- Coloured face of an incubator's control panel, glued on a smoked clear film. It hides the film except at keys, displays and lamps.
- Datum: panel centre.
- Lies in a pocket 291.6 x 72.6 mm.
- Keys, raised 1 mm from the film and pressed in by 0.3 mm, must not rub. Their corners are rounded 1.5 mm: 18 x 12.5 at (-121.5, 0), (-80.5, 0), (34.5, 0); 18.5 x 11.5 with one round end at (-34, -21) and (-11.5, -21), square ends facing each other, and, upright with the square end inward, (34.5, ±18).
- Displays to be seen: 78.5 x 13 at (-23, 0), 38.5 x 18 at (97.5, ±13.5).
- Lamps behind 8 x 5 openings at x -50, -32, -14, 4, y 17, and at (70, ±13.5). Three alarm lamps, 5.5 apart, behind 18 x 10 at (-121.5, 17).
- Wiped daily with 70% ethanol; 3,000 a year.

The keys rise 1 mm, and a finger should find them without looking. A 0.3 mm sheet leaves them 0.7 mm proud, and still 0.4 mm when pressed. PET in that thickness lies flat and stands ethanol.

The sheet is 291 x 72 mm, which leaves 0.3 mm to the pocket all round. Each key opening is also 0.3 mm larger than its key on every side, so the moving key does not catch the edge.

The display windows match the areas to be seen. The lamp slots are 7 x 2.5 mm, smaller than the openings behind them, so they hide those edges. The three alarm slots are slanted at 62°, which sets them apart from the other lamps.

Between the middle key and the two upright ones only 1.9 mm of sheet remains. That is narrow for a knife die, so the outline and all openings are cut by laser, which also needs no tool.

The part in CadQuery (millimetres):

```python
"""Overlay."""

import cadquery as cq

OVERLAY_W = 291
OVERLAY_H = 72
FILM = 0.3
SQUARE_KEYS, SQUARE_KEY = [(-121.5, 0), (-80.5, 0), (34.5, 0)], (18, 12.5)
ARROW_KEYS, ARROW_KEY = [((-34, -21), 180), ((-11.5, -21), 0), ((34.5, 18), 90), ((34.5, -18), 270)], (18.5, 11.5)
MESSAGE_AT, MESSAGE, READOUTS, READOUT = (-23, 0), (78.5, 13), [(97.5, 13.5), (97.5, -13.5)], (38.5, 18)
LAMPS = [(-50 + 18 * k, 17) for k in range(4)] + [(70, y) for _, y in READOUTS]
ALARMS = [(SQUARE_KEYS[0][0] + 5.5 * k, 17) for k in (-1, 0, 1)]


def rounded_rects(spots, wide, high, radius):
    return (
        cq.Workplane("XY")
        .pushPoints(spots)
        .rect(wide, high)
        .extrude(FILM)
        .edges("|Z")
        .fillet(radius)
    )


def square_keys(grow):
    long, wide = (size + 2 * grow for size in SQUARE_KEY)
    return rounded_rects(SQUARE_KEYS, long, wide, 1.5 + grow)


def arrow_key(grow):
    long, wide = (size + 2 * grow for size in ARROW_KEY)
    return (
        cq.Workplane("XY")
        .moveTo(-long / 2, -wide / 2)
        .lineTo(long / 2 - wide / 2, -wide / 2)
        .threePointArc((long / 2, 0), (long / 2 - wide / 2, wide / 2))
        .lineTo(-long / 2, wide / 2)
        .close()
        .extrude(FILM)
        .edges("|Z")
        .edges("<X")
        .fillet(1.5 + grow)
    )


overlay = (
    rounded_rects([(0, 0)], OVERLAY_W, OVERLAY_H, 1)
    .cut(square_keys(0.3))
    .cut(rounded_rects([MESSAGE_AT], *MESSAGE, 1))
    .cut(rounded_rects(READOUTS, *READOUT, 1))
    .cut(cq.Workplane("XY").pushPoints(LAMPS).slot2D(7, 2.5).extrude(FILM))
    .cut(cq.Workplane("XY").pushPoints(ALARMS).slot2D(10, 2.2, 62).extrude(FILM))
)
for (x, y), angle in ARROW_KEYS:
    overlay = overlay.cut(arrow_key(0.3).rotate((0, 0, 0), (0, 0, 1), angle).translate((x, y, 0)))

result = overlay
```
